Design the beam that carries the sliding counterweight of a microscope stand. Datum: its pivot axis; x negative toward the weight, z up. The shaft, stud and fixed weight lie on the beam's inner face, the cover on its outer face.

- Pivot shaft: flange with a 50 mm pilot 6 high, six M8 on an 88 circle, one straight above the axis.
- Rod stud at x −260: four M8 on a 30 mm square. The rod pulls on it 92 mm off the beam's inner face, and leans up to 52° from square to the beam.
- Weight carriage: 80 long, 63.9 high, with corners of 9 mm radius, centre travelling from x −500 to −580. Its two drums face each other 44 mm apart across the beam.
- Gearmotor 96 × 36 × 36, output face at x −437, ears 62 wide, seated 2 mm from the screw's axis toward the outer face, with M5 at x −423 and −355, z ±25.
- Fixed weight: M8 at (68, −8) and (−74, ±16). Cover: M4 at (−72, ±38).

The carriage and drums reach 88 kg, with their centre of mass about 113 mm outside the beam's middle. Extra mass in the beam helps the balance. We build 200 a year.

Since mass here is wanted, I cast the beam in iron instead of lightening it. It is 43 mm thick, which leaves 0.5 mm to each drum, and 96 mm high.

A slot 160 mm long guides the carriage and stops it at both ends: 80 mm of carriage plus 80 of travel. Rails of 16 mm remain above and below, and 15 mm closes the end.

At the stud the weight bends the beam by 88 × 9.81 × 0.32 = 276 N m. Over 66,000 mm³ that is about 4 N/mm², low for grey iron.

Twist loads it more. The drums' 863 N hang 113 mm outside the beam's middle, and the rod pulls as far inside it with 863 × 580 / 260 = 1,925 N. Together that is (863 + 1,925) × 0.113 = 315 N m. If the two rails beside the recesses took it alone, 80 mm apart and 130 mm long, each would bend sideways under 3,940 N: 3,940 × 65 / 4,930 = 52 N/mm². The 1,925 N is only the part of the rod's pull that is square to the beam. At 52° the rod also pulls along the beam with 1,925 × tan 52° = 2,464 N, which bends both rails sideways by 2,464 × 0.113 = 278 N m: 278,000 / (2 × 4,930) = 28 N/mm². With the 4 from the weight, the rails can see 52 + 28 + 4 = 84 N/mm².

A 200 N/mm² grey iron bears that only 2.4 times, and a brittle part that holds such a weight near people wants about four. So grey iron won't do: the beam must be cast in ductile iron of 400 N/mm², which bears it 4.8 times. Its shape stays, and its mass hardly changes.

The motor lies in a stepped pocket, so its screw runs in the beam's middle plane. The hub spreads to a 72 mm radius round the shaft's flange. Recesses in both faces, 6 and 25 mm deep, keep the section more even for casting. Both faces, slot and pocket are machined; the screws for the shaft, stud and fixed weight enter from the outer face.

The model, in CadQuery:

```python
"""Counterweight beam. Iron: its own mass helps the drums to balance the microscope.
x and z count from the pivot axis; y runs along it, with the outer face at -135 and the inner face at -92."""

import math
import cadquery as cq


def polar(radius, angle, centre=(0, 0)):
    return centre[0] + radius * math.cos(math.radians(angle)), centre[1] + radius * math.sin(math.radians(angle))


def grid(us, vs):
    return [(u, v) for u in us for v in vs]


TAIL = 260
CLEAR = 9  # ISO 273 clearance hole, M8
SINK = 15  # counterbore, M8
SINK_DEPTH = 8.5
LEAD_IN = 0.5
CAST_DRAFT = 1.5
CAST_STOCK = 3
FLANGE_CIRCLE, FLANGE_PILOT = 88, 50
CLAMP_HOLE = 6.5
LINK_Y, LINK_HALF, LINK_END, LINK_HUB = (-135, -92), 48, 635, (12, -5, 72)
WEIGHT_AT = 520
WEIGHT_RANGE = (-60, 20)
CARRIAGE = (80, 64)
FOOT_WEIGHT_SCREWS = [(68, -8), (-74, -16), (-74, 16)]
LINK_CLAMPS = [(0, 0), (-112, 0), (-198, -14), (-198, 14)]
WEIGHT_MOTOR = (96, 36, 36)
WEIGHT_MOTOR_AT = 437
LINK_COVER_SCREWS = grid((-72,), (-38, 38))


def level(y):
    """The (x, z) workplane at this y; its normal is -y."""
    return cq.Workplane("XZ", origin=(0, y, 0))


def belt(plane, circles, inset=0):
    """Draw the belt round these circles (u, v, radius), anticlockwise; a negative radius makes a hollow."""
    circles = [(u, v, r - inset) for u, v, r in circles]
    if len(circles) == 1:
        u, v, r = circles[0]
        return plane.moveTo(u, v).circle(r)
    normals = [
        math.degrees(math.atan2(b[1] - a[1], b[0] - a[0]) - math.acos((a[2] - b[2]) / math.dist(a[:2], b[:2])))
        for a, b in zip(circles, circles[1:] + circles[:1])
    ]
    plane = plane.moveTo(*polar(circles[0][2], normals[-1], circles[0]))
    for k, (u, v, r) in enumerate(circles):
        sweep = (normals[k] - normals[k - 1]) % 360 if r > 0 else -((normals[k - 1] - normals[k]) % 360)
        ahead = circles[(k + 1) % len(circles)]
        plane = plane.threePointArc(polar(r, normals[k - 1] + sweep / 2, (u, v)), polar(r, normals[k], (u, v)))
        plane = plane.lineTo(*polar(ahead[2], normals[k], ahead))
    return plane.close()


def corners(us, vs, radius):
    """The four corner circles of a rounded rectangle."""
    return [
        (us[0] + radius, vs[0] + radius, radius),
        (us[1] - radius, vs[0] + radius, radius),
        (us[1] - radius, vs[1] - radius, radius),
        (us[0] + radius, vs[1] - radius, radius),
    ]


def about(size, middle=0):
    return middle - size / 2, middle + size / 2


def drafted(circles, start, end, draft=CAST_DRAFT, edge=0):
    """A solid that narrows from start to end, with its end's edge rounded."""
    lean = abs(end - start) * math.tan(math.radians(draft))
    foot = belt(level(start), circles)
    solid = belt(foot.workplane(offset=start - end), circles, lean).loft(ruled=True)
    return solid.faces("<Y" if end < start else ">Y").edges().fillet(edge) if edge else solid


LINK_MIDDLE = sum(LINK_Y) / 2
SLOT_X = [end + travel for end, travel in zip(about(CARRIAGE[0], -WEIGHT_AT), WEIGHT_RANGE)]
MOTOR_SCREWS = grid((-WEIGHT_MOTOR_AT + 14, -WEIGHT_MOTOR_AT + WEIGHT_MOTOR[0] - 14), (-25, 25))
MOTOR_EARS = (-2, 4)
STUD_SCREWS = grid((-TAIL - 15, -TAIL + 15), (-15, 15))
LINK_PARTING = LINK_Y[0] + 7


def link_casting():
    near, far = LINK_Y[0] - CAST_STOCK, LINK_Y[1] + CAST_STOCK
    outline = [
        LINK_HUB,
        (-90, LINK_HALF + 40, -40),
        (20 - LINK_END, LINK_HALF - 20, 20),
        (20 - LINK_END, 20 - LINK_HALF, 20),
        (-90, -LINK_HALF - 40, -40),
    ]
    casting = drafted(outline, LINK_PARTING, near, edge=7).union(drafted(outline, LINK_PARTING, far))
    for recess in (corners((-TAIL + 40, -90), about(64), 10), [(0, 0, 20)]):
        casting = casting.cut(drafted(recess, near, LINK_PARTING - 1, 2, edge=3))
        casting = casting.cut(drafted(recess, far, LINK_PARTING + 11, 2, edge=4))
    return casting


near, far = LINK_Y
floor = LINK_MIDDLE - WEIGHT_MOTOR[1] / 2


def pocket(us, width, end):
    """A milling cut with rounded corners, from the inner face down to end."""
    return belt(level(far), corners(us, about(width), 8.5)).extrude(far - end)


# face both sides of the casting
link = link_casting().intersect(level(far).rect(2000, 2000).extrude(far - near))

link = link.cut(pocket(SLOT_X, CARRIAGE[1], near))

# the gearmotor's pocket
motor = (-WEIGHT_MOTOR_AT - 9, -WEIGHT_MOTOR_AT + WEIGHT_MOTOR[0] + 9)
link = link.cut(pocket(motor, 68, LINK_MIDDLE + MOTOR_EARS[0]))
link = link.cut(pocket(motor, WEIGHT_MOTOR[1] + 1, floor - 0.5))
passage = (SLOT_X[1] - 10, -WEIGHT_MOTOR_AT)
link = link.cut(
    level(far).center(sum(passage) / 2, 0).rect(passage[1] - passage[0], 26).extrude(far - LINK_MIDDLE + 13)
)
link = link.cut(level(far).pushPoints(MOTOR_SCREWS).circle(5 / 2).extrude(far - near - 5))

# pilot bore with its lead-in
link = link.cut(level(far).circle(FLANGE_PILOT / 2).extrude(8))
link = link.cut(
    cq.Workplane(
        obj=cq.Solid.makeCone(
            FLANGE_PILOT / 2 + LEAD_IN, FLANGE_PILOT / 2, LEAD_IN, cq.Vector(0, far, 0), cq.Vector(0, -1, 0)
        )
    )
)

# screw holes from the outer face
outer = level(near)
link = (
    link.copyWorkplane(outer)
    .polarArray(FLANGE_CIRCLE / 2, 30, 360, 6)
    .cboreHole(CLEAR, SINK, SINK_DEPTH)
    .copyWorkplane(outer)
    .pushPoints(STUD_SCREWS + FOOT_WEIGHT_SCREWS)
    .cboreHole(CLEAR, SINK, SINK_DEPTH)
    .copyWorkplane(outer)
    .pushPoints(LINK_COVER_SCREWS)
    .hole(4, 12)
    .copyWorkplane(outer)
    .pushPoints(LINK_CLAMPS)
    .hole(CLAMP_HOLE)
)

result = link
```
